We need the part that closes the roof and the near side of a server power supply, 265 × 73.5 × 40 mm, and earths it. Datum: rear lower near corner; x forward, y across, z up.
- Chassis: floor 0.8 thick, with M3 clearance holes at (x,y) (18,11) (114,11), screwed from below; a lip inside the near side, y 0.8–1.6; in line with those holes, lip and floor are notched 10.8 wide, to y 5.8. Tapped ledge under the roof, top z 39.2, holes (5,69.1) (145,69.1) (253,69.1). Its own near wall starts at x 196.1, with a tapped, sunk seat at (x,z) (200.4,27.3). That wall's top is at z 39.2 as far as x 206.5; over the fan, two tabs fold in from it at roof height to y 10.4, x 213.8–232.5 and 243.3–258.3. Front panel x 264.2–265, top z 39.2 from y 39.8 on.
- Fan, up to z 40: flanges x 207.7–213, 233.3–242.5, 259.1–263.7, y 1.1–41.1, corners rounded 4; barrel between them, y 12–30.
- Two contact springs at (188,20.8) (188,53.8): hooks 4.5 wide, 9.3 apart across; legs 8.2 apart along x, each spreading 1 outward.
- Rear grille's peg, 1.4 diameter, at (x,z) (4,25).
Yearly: 50,000.

Roof and near wall are one L of 0.8 mm galvanised steel, which conducts to earth and needs no coating after the progressive die. The wall ends at x 195.9, leaving 0.2 mm to the chassis wall. A round tab runs on past the seam to take the side screw.

Along the lower edge, two 10 mm wide feet step up onto the floor and carry tapped collars, so the long wall can't bow outward.

The fan reaches the roof's outer face. The roof is therefore cut back to y 40.8 at the flanges, whose rounded corners clear it, and to 30.8 beside the barrel. Behind the fan a flange turned down to z 36.5 stiffens the cut edge. It stands 0.4 mm off the fan, so it screens the slit there but doesn't close it.

Each spring gets four slots of 1.8 × 4.9 mm, long enough for its legs to spread. The peg's hole is 2 mm, which leaves 0.3 mm all round. Screw heads sit in countersinks, so the module slides freely.

The part in FreeCAD (millimetres):

```python
"""Cover."""

import math

import FreeCAD as App
import Part
from FreeCAD import Vector

LENGTH, WIDTH, HEIGHT = 265, 73.5, 40  # CRPS
T, R = 0.8, 0.8  # sheet and inside radius
BEND = R + T  # from a sheet's outside to the end of its bend
RELIEF = BEND + T / 2  # how far a relief reaches
PLAY = 0.1
SEAM = 196  # the cover's wall ends, the base's begins
TAB_R, SIDE_SCREW = 4.4, (200.4, 27.3)  # the cover's side tab
PEG = (4, 25)
PEG_HOLE = 2
GAUGE_HOLE = (11.5, 36)
COVER_SCREWS, COVER_SCREW_Y = (5, 145, 253), 69.1
FEET, FOOT, FOOT_STEP, FOOT_SCREW = (18, 114), (10, 15), (3.2, 5), 11  # the cover's wall is screwed to the floor
M3, HEAD, SINK, COLLAR = 3, 5.5, 0.5, 1  # thread, head, depth of a countersink, height of a collar
WINDOWS = [(207.3, 213.8), (232.5, 243.3), (258.3, LENGTH)]  # for the fan's three flanges
WINDOW_Y = 40.8
WAIST_Y = 30.8
BAFFLE_Y, BAFFLE = (5, 35), 3.5
SPRING_X = 188
SPRING_Y = (20.8, 53.8)
SPRING_W = 13.8
FINGER = 4.5
SLOT = 1.8
SLOT_PITCH = 8.6

X, Y, Z = Vector(1, 0, 0), Vector(0, 1, 0), Vector(0, 0, 1)


def around(middle, size):
    return middle - size / 2, middle + size / 2


def block(x, y, z):
    """A box between two values on each axis."""
    return Part.makeBox(x[1] - x[0], y[1] - y[0], z[1] - z[0], Vector(x[0], y[0], z[0]))


def fold(normal, span, *middle):
    """Bent sheet whose middle runs through the points, from span[0] to span[1] along the normal."""
    radius = R + T / 2
    edges = []
    here = middle[0] - normal.cross((middle[1] - middle[0]).normalize()) * (T / 2)
    for side in (middle, middle[::-1]):  # up the left of the sheet, then back down its right
        ways = [(b - a).normalize() for a, b in zip(side, side[1:])]
        aside = [normal.cross(way) * (T / 2) for way in ways]
        start, end = side[0] + aside[0], side[-1] + aside[-1]
        edges.append(Part.makeLine(here, start))
        here = start
        for i, corner in enumerate(side[1:-1]):
            turn = ways[i].getAngle(ways[i + 1])
            reach = radius * math.tan(turn / 2)
            a = corner - ways[i] * reach + aside[i]
            b = corner + ways[i + 1] * reach + aside[i + 1]
            inward = (ways[i + 1] - ways[i]).normalize()
            centre = corner + inward * (radius / math.cos(turn / 2))
            crown = centre - inward * (a - centre).Length
            edges += [Part.makeLine(here, a), Part.Arc(a, crown, b).toShape()]
            here = b
        edges.append(Part.makeLine(here, end))
        here = end
    sheet = Part.Face(Part.Wire(edges)).extrude(normal * (span[1] - span[0]))
    return sheet.translated(normal * span[0])


def countersunk(point, way):
    """Cutter for a countersunk hole through the sheet."""
    hole = Part.makeCylinder(HEAD / 2 - SINK, T, point, way)
    return hole.fuse(Part.makeCone(HEAD / 2, HEAD / 2 - SINK, SINK, point, way))


mid, top, edge = T / 2, (HEIGHT - T, HEIGHT), WINDOWS[0][0]
cover = fold(X, (0, SEAM - PLAY), Vector(0, mid, 0), Vector(0, mid, HEIGHT - mid), Vector(0, WIDTH, HEIGHT - mid))

(_, a), (b, c), (d, _) = WINDOWS
outline = [
    (SEAM - PLAY, WIDTH), (SEAM - PLAY, RELIEF), (SEAM + T, RELIEF), (SEAM + T, 0), (edge, 0), (edge, WINDOW_Y), (a, WINDOW_Y),
    (a, WAIST_Y), (b, WAIST_Y), (b, WINDOW_Y), (c, WINDOW_Y), (c, WAIST_Y), (d, WAIST_Y), (d, WINDOW_Y),
    (LENGTH, WINDOW_Y), (LENGTH, WIDTH),
]
front = Part.Face(Part.makePolygon([Vector(x, y, top[0]) for x, y in outline + outline[:1]])).extrude(Z * T)
corners = [e for e in front.Edges if e.BoundBox.ZLength > T / 2 and e.BoundBox.XMin > SEAM + 1]
front = front.makeFillet(T / 2, corners)
cover = cover.fuse(front)

# side tab
x, z = SIDE_SCREW
tip = Part.Arc(Vector(x, 0, z - TAB_R), Vector(x + TAB_R, 0, z), Vector(x, 0, z + TAB_R)).toShape()
root = Part.makePolygon([
    Vector(x, 0, z + TAB_R), Vector(x - 2 * TAB_R, 0, z + TAB_R),
    Vector(x - 2 * TAB_R, 0, z - TAB_R), Vector(x, 0, z - TAB_R),
])
tab = Part.Face(Part.Wire([tip] + root.Edges)).extrude(Y * T)
cover = cover.fuse(tab)

for x in FEET:  # they step up onto the floor
    cover = cover.cut(block(around(x, FOOT[0] + 2 * T), (0, T), (0, RELIEF)))
    cover = cover.fuse(
        fold(
            X, around(x, FOOT[0]),
            Vector(0, mid, RELIEF), Vector(0, mid, mid), Vector(0, FOOT_STEP[0], mid),
            Vector(0, FOOT_STEP[1], T + mid), Vector(0, FOOT[1], T + mid),
        )
    )

# drawn collars, tapped M3, in the feet; the screws bear on the floor below them
for x in FEET:
    cover = cover.fuse(Part.makeCylinder((M3 + T) / 2, T + COLLAR, Vector(x, FOOT_SCREW, T)))
    cover = cover.cut(Part.makeCylinder(M3 / 2, T + COLLAR, Vector(x, FOOT_SCREW, T)))

# baffle, turned down behind the fan
cover = cover.cut(block((edge - RELIEF, edge), (BAFFLE_Y[0] - T, BAFFLE_Y[1] + T), top))
cover = cover.fuse(
    fold(
        Y, BAFFLE_Y,
        Vector(edge - RELIEF, 0, HEIGHT - mid), Vector(edge - mid, 0, HEIGHT - mid), Vector(edge - mid, 0, HEIGHT - BAFFLE),
    )
)

for y in SPRING_Y:
    for slot_x in around(SPRING_X, SLOT_PITCH):
        for slot_y in around(y, SPRING_W - FINGER):
            cover = cover.cut(block(around(slot_x, SLOT), around(slot_y, FINGER + 0.4), top))

for x, z in (PEG, GAUGE_HOLE):
    cover = cover.cut(Part.makeCylinder(PEG_HOLE / 2, T, Vector(x, 0, z), Y))
cover = cover.cut(countersunk(Vector(SIDE_SCREW[0], 0, SIDE_SCREW[1]), Y))
for x in COVER_SCREWS:
    cover = cover.cut(countersunk(Vector(x, COVER_SCREW_Y, HEIGHT), -Z))

result = cover.removeSplitter()
Part.show(result)
```
